This piece holds one motor and one rotor of a 178 g toy quadcopter in mesh, and shields the gear below. Datum: rotor axis, x outward, z = 0 on the pod's bosses, mm.

- Pod: bosses for 1.4 screws at (-4.8, ±14.6); ribs 0.6 thick from (0, ±15.7) outward; round mouth 29.4 wide at z -8.9.
- Neck: a 1.2 gap above z 5.1, with screws at (-24, ±4.8).
- Two bushes, 4 across and 2 long, outer faces at z 0 and 19.2.
- Motor 8.5 x 20, axis at x -14, base at z -0.9, lowered in with its 4.7 pinion; it needs air.
- Gear 24.8 across, z -5.6 to -3.2.
- Cover: 5.8 hole around the rotor at z 19.2; boss underside at (13, 0, 9.1); motor stop at z 19.4.
- Nothing below z -45.
- Thrust 0.63 N, torque 8.7 mN m, a 1.7 J fall on the underside.
- 400,000 a year.

Both axes sit in one piece, so no joint between shells can alter the 14 mm that sets the mesh. It is moulded in nylon 6, which is tough and stands a warm motor.

A tower, 5.5 mm across at its top, holds the bushes on crush ribs. The motor's sleeve is split above its base for air, which leaves the half away from the rotor springy. Two ribs on that half press the motor against a third rib beside the web, and that rib fixes the mesh. A 5.8 mm hole in the floor lets the pinion through.

Two ears take the pod's screws, forks straddle its ribs, and a 1.2 mm tail fills the gap at the neck.

Below, a half ring on three posts reaches to z -38.9 around the outer side of the gear, clear of its teeth by 0.5 mm. A post at x 13 meets the cover's boss, so a landing on the foot does not bend the thin frame alone.

The model, in FreeCAD:

```python
"""Carrier. x and y are the brief's; z counts from the ground under the craft, so the brief's z = 0 is 63.4 here."""

import math
import FreeCAD as App
import Part
from FreeCAD import Vector

DRAFT = 0.6
CLEAR_D = 1.6
SEAM_Z = 68.5
COLLAR_Z = 82.6
NECK_SCREWS = [(-24, y) for y in (-4.8, 4.8)]
POD_RIB_R = 15.7
MODULE = 0.4
PINION_TEETH = 9
GEAR_TEETH = 61
MOTOR_X = -MODULE * (PINION_TEETH + GEAR_TEETH) / 2
MOTOR_D = 8.5
MOTOR_Z = 62.5
CRUSH = 0.1
MOTOR_CRUSH = 0.18  # the nylon sleeve still grips when it is damp and the motor is hot
FRAME_Z = 63.4
FRAME_T = 1.2
BUSH_D = 4
BUSH_L = 2
TOWER_D, TOWER_BORE, SLEEVE_D, SLEEVE_Z = 5.6, 2.6, 10.4, 76
EAR_R, EAR_W, EAR_SCREW_R, EAR_ANGLES, KEY_SLOT, TAIL_W = 16.9, 3.6, 15.4, (108, 252), 0.9, 4
FOOT_Z, FOOT_R, FOOT_T, FOOT_RING_H, FOOT_WINDOW_W = 24.5, 14.55, 1.7, 4.5, 15
GUARD_SCREW_X = 13
GUARD_BOSS_Z = 72.5


def tan(degrees):
    return math.tan(math.radians(degrees))


def polar(r, degrees):
    return Vector(r * math.cos(math.radians(degrees)), r * math.sin(math.radians(degrees)), 0)


def turned(shape, degrees):
    return shape.rotated(Vector(0, 0, 0), Vector(0, 0, 1), degrees)


def polygon(points):
    return Part.makePolygon(points + points[:1])


def post(x, y, d, free, root, draft=DRAFT):
    """An upright boss or core pin: d across at its free end, thicker toward its root."""
    h, at, way = abs(root - free), Vector(x, y, free), Vector(0, 0, root - free)
    return Part.makeCone(d / 2, d / 2 + h * tan(draft), h, at, way) if draft else Part.makeCylinder(d / 2, h, at, way)


def slab(x, y, w, l, free, root, draft=DRAFT):
    """An upright rib or pocket: w by l at its free end, larger toward its root."""
    rims = []
    for z, more in ((free, 0), (root, abs(root - free) * tan(draft))):
        a, b = w / 2 + more, l / 2 + more
        rims.append(polygon([Vector(x - a, y - b, z), Vector(x + a, y - b, z), Vector(x + a, y + b, z), Vector(x - a, y + b, z)]))
    return Part.makeLoft(rims, True, True)


def slot_plate(start, end, w):
    """A plate as thick as the frame, w wide, with round ends about start and end."""
    cap = (end - start).normalize() * (w / 2)
    side = cap.cross(Vector(0, 0, 1))
    edges = [
        Part.LineSegment(start + side, end + side),
        Part.Arc(end + side, end + cap, end - side),
        Part.LineSegment(end - side, start - side),
        Part.Arc(start - side, start - cap, start + side),
    ]
    return Part.Face(Part.Wire([e.toShape() for e in edges])).extrude(Vector(0, 0, FRAME_T))


EAR_SCREWS = [tuple(polar(EAR_SCREW_R, angle))[:2] for angle in EAR_ANGLES]


def foot_windows():
    """The two open-topped windows between the foot's three posts."""
    low, high, half = FOOT_Z + FOOT_RING_H, FRAME_Z + 2, FOOT_WINDOW_W / 2
    wide = half + (high - low) * tan(DRAFT)
    profile = polygon([Vector(8, -half, low), Vector(8, half, low), Vector(8, wide, high), Vector(8, -wide, high)])
    window = Part.Face(profile).extrude(Vector(8, 0, 0))
    corners = [e for e in window.Edges if e.CenterOfMass.z < low + 0.1 and abs(e.CenterOfMass.y) > half - 0.1]
    window = window.makeFillet(4.5, corners)
    return [turned(window, angle) for angle in (-45, 45)]


def ribbed_seat(x, d, room, floor, mouth, angles, crush=CRUSH, shift=0):
    """The core for a seat: drafted, and clear of what it holds by room, with straight crush ribs that grip it."""
    lead_in = math.copysign(0.3, mouth - floor)
    rib = slab(d / 2, 0, 2, 0.7, mouth - lead_in, floor - lead_in)
    ribs = [turned(rib, angle).translated(Vector(x, 0, 0)) for angle in angles]
    return post(x, 0, d + room, floor, mouth).cut(ribs).fuse(post(x + shift, 0, d - crush, floor, mouth, 0)).removeSplitter()


def tail_root():
    return slab(MOTOR_X - SLEEVE_D / 2, 0, 1, TAIL_W - 0.3, MOTOR_Z - 0.9, SEAM_Z)


top = FRAME_Z + FRAME_T
foot = post(0, 0, 2 * (FOOT_R - (top - FOOT_Z) * tan(DRAFT)), FOOT_Z, top)
foot = foot.cut(post(0, 0, 2 * (FOOT_R - FOOT_T), top, FOOT_Z))
reach = FOOT_R + 1
profile = polygon([Vector(-2, -reach, FOOT_Z), Vector(reach, -reach, FOOT_Z - 1), Vector(reach, -reach, top + 1), Vector(-2.5, -reach, top + 1)])
side_view = Part.Face(profile).extrude(Vector(0, 2 * reach, 0))
heel = [e for e in side_view.Edges if (e.CenterOfMass - Vector(-2, 0, FOOT_Z)).Length < 0.01]
foot = foot.common(side_view.makeFillet(4, heel))
foot = foot.cut(foot_windows())

# above the foot
frame = [
    Part.makeBox(2.4, 2 * EAR_R, FRAME_T, Vector(-1.2, -EAR_R, FRAME_Z)),
    Part.makeBox(FOOT_R - 0.5, 2.4, FRAME_T, Vector(0, -1.2, FRAME_Z)),
]
# Each ear is screwed down on its boss, and its fork straddles a rib of the pod
for x, y in EAR_SCREWS:
    frame.append(slot_plate(Vector(x, y, FRAME_Z), Vector(-1, y, FRAME_Z), EAR_W))
for y in (-EAR_R, EAR_R - 2.4):
    frame.append(Part.makeBox(KEY_SLOT + 2, 2.4, FRAME_T, Vector(-(KEY_SLOT + 2) / 2, y, FRAME_Z)))
carrier = frame[0].fuse(frame[1:]).removeSplitter()

# the tail, which the neck's screws clamp between shell and cover
tail = slot_plate(Vector(*NECK_SCREWS[0], SEAM_Z), Vector(*NECK_SCREWS[1], SEAM_Z), EAR_W)
tail = tail.fuse(Part.makeBox(MOTOR_X - NECK_SCREWS[0][0], TAIL_W, FRAME_T, Vector(NECK_SCREWS[0][0], -TAIL_W / 2, SEAM_Z))).removeSplitter()

carrier = carrier.fuse([tail, foot, tail_root()]).removeSplitter()
carrier = carrier.fuse(post(GUARD_SCREW_X, 0, 2.1, GUARD_BOSS_Z, top))  # takes a landing from the foot into the cover
carrier = carrier.fuse([post(0, 0, TOWER_D - 0.1, COLLAR_Z, FRAME_Z), post(MOTOR_X, 0, SLEEVE_D, SLEEVE_Z, MOTOR_Z - 0.9)]).removeSplitter()
carrier = carrier.fuse(slab(-6, 0, 8, 0.8, SLEEVE_Z - 1, FRAME_Z)).removeSplitter()
gusset = slab(7, 0, 12, 0.8, top + 8, top).common(Part.makeCone(FOOT_R - 1, TOWER_D / 2 - 0.5, 8, Vector(0, 0, top)))
carrier = carrier.fuse([turned(gusset, angle) for angle in (-90, 0, 90)]).removeSplitter()
carrier = carrier.cut(post(0, 0, TOWER_BORE, FRAME_Z + BUSH_L, COLLAR_Z))
# Each bush is captive between its shoulder and the gear's hub or the propeller's adapter on the shaft above, and the motor between its shoulder and the cover
for floor, mouth in ((FRAME_Z + BUSH_L, FRAME_Z), (COLLAR_Z - BUSH_L, COLLAR_Z)):
    carrier = carrier.cut(ribbed_seat(0, BUSH_D, 0.15, floor, mouth, range(30, 360, 60)))
# The rib at the web sets the mesh, and the two on the sleeve's springy side press the motor against it
carrier = carrier.cut(ribbed_seat(MOTOR_X, MOTOR_D, 0.3, MOTOR_Z, SLEEVE_Z, (0, 125, 235), MOTOR_CRUSH, shift=MOTOR_CRUSH / 2))
carrier = carrier.cut(post(MOTOR_X, 0, 5.8, MOTOR_Z, MOTOR_Z - 1, 0))
carrier = carrier.cut(slab(MOTOR_X, 0, 3, 2 * SLEEVE_D, top + 4, SLEEVE_Z + 1))  # air for the motor
carrier = carrier.cut([post(x, y, CLEAR_D, z + FRAME_T, z, 0) for spots, z in ((EAR_SCREWS, FRAME_Z), (NECK_SCREWS, SEAM_Z)) for x, y in spots])
for side in (-1, 1):
    for z, lead_in in ((top, 0), (FRAME_Z + 0.3, 45)):
        carrier = carrier.cut(slab(0, side * (POD_RIB_R + 1.85), KEY_SLOT, 4, z, FRAME_Z, draft=lead_in))

result = carrier.removeSplitter()
Part.show(result)
```
